Please design the dark centre of a toy robot's glowing eye. It also has to hold the eye together.

Take the front face of the milky light diffuser as datum, on the eye's axis. The diffuser is a cup 25.7 mm across, with a 4.35 mm hole in its middle. It stands on a circuit board whose front lies 6.9 mm behind the datum. Eight lamps sit on that board on a circle of 9.7 mm radius, and their ring of light must stay visible. Board and eye shell have a 2 mm hole on the axis. The shell's seat for a screw head is 9.2 mm behind the datum, and the kit's standard 1.7 x 8 mm tapping screw comes through from the back.

Nothing limits it in front, but children will poke it, so no sharp edges. There are two eyes in each of 100,000 robots a year.

One piece can be both pupil and nut. A black ABS disc of 13.8 mm diameter covers the middle and leaves a ring of light about 6 mm wide, with the lamps' 9.7 mm circle inside it. Its face domes from 1 mm at the rim to 2.2 mm in the middle, so the rim is low and blunt.

A 4.2 mm stem runs back through the diffuser's hole and takes the screw in a 1.35 mm pilot. The stem ends 6.7 mm behind the datum, 0.2 mm short of the board. The screw therefore pulls the disc onto the diffuser and clamps diffuser, board and shell together. A longer stem would touch the board first and leave the diffuser loose.

The pilot stops level with the back of the disc, 1.2 mm beyond the screw's tip, so the front stays whole. Injection moulding suits it: the mould parts under the dome, and the stem has 0.6° of draft.

CAD program (CadQuery, mm):

```python
"""Pupil. It faces +z on the eye's axis. z = 0 is the back of the eye shell, so the diffuser's front face, the datum, is at z = 14.2."""

import math

import cadquery as cq

DRAFT = 0.6
SCREW_PILOT = 1.35
SCREW_BOSS = 4.2
BOARD_T = 1
PUPIL_D = 13.8
EYE_BOARD_Z = 6.3
DIFFUSER_TOP = 14.2
PUPIL_H = 2.2

EYE_BOARD_TOP = EYE_BOARD_Z + BOARD_T

r = PUPIL_D / 2
top = DIFFUSER_TOP + PUPIL_H
dome_h = PUPIL_H - 1
dome_r = (r**2 + dome_h**2) / (2 * dome_h)
boss_end = EYE_BOARD_TOP + 0.2
boss_end_r = SCREW_BOSS / 2 - (DIFFUSER_TOP - boss_end) * math.tan(math.radians(DRAFT))

pupil = (
    cq.Workplane("XZ")
    .moveTo(0, top)
    .threePointArc(
        (r / 2, top - dome_r + math.sqrt(dome_r**2 - (r / 2) ** 2)),
        (r, DIFFUSER_TOP + 1),
    )
    .lineTo(r, DIFFUSER_TOP)
    .lineTo(SCREW_BOSS / 2, DIFFUSER_TOP)
    .lineTo(boss_end_r, boss_end)
    .lineTo(0, boss_end)
    .close()
    .revolve(360, (0, 0, 0), (0, 1, 0))
    .cut(cq.Workplane("XY").circle(SCREW_PILOT / 2).extrude(DIFFUSER_TOP))
)

result = pupil
```
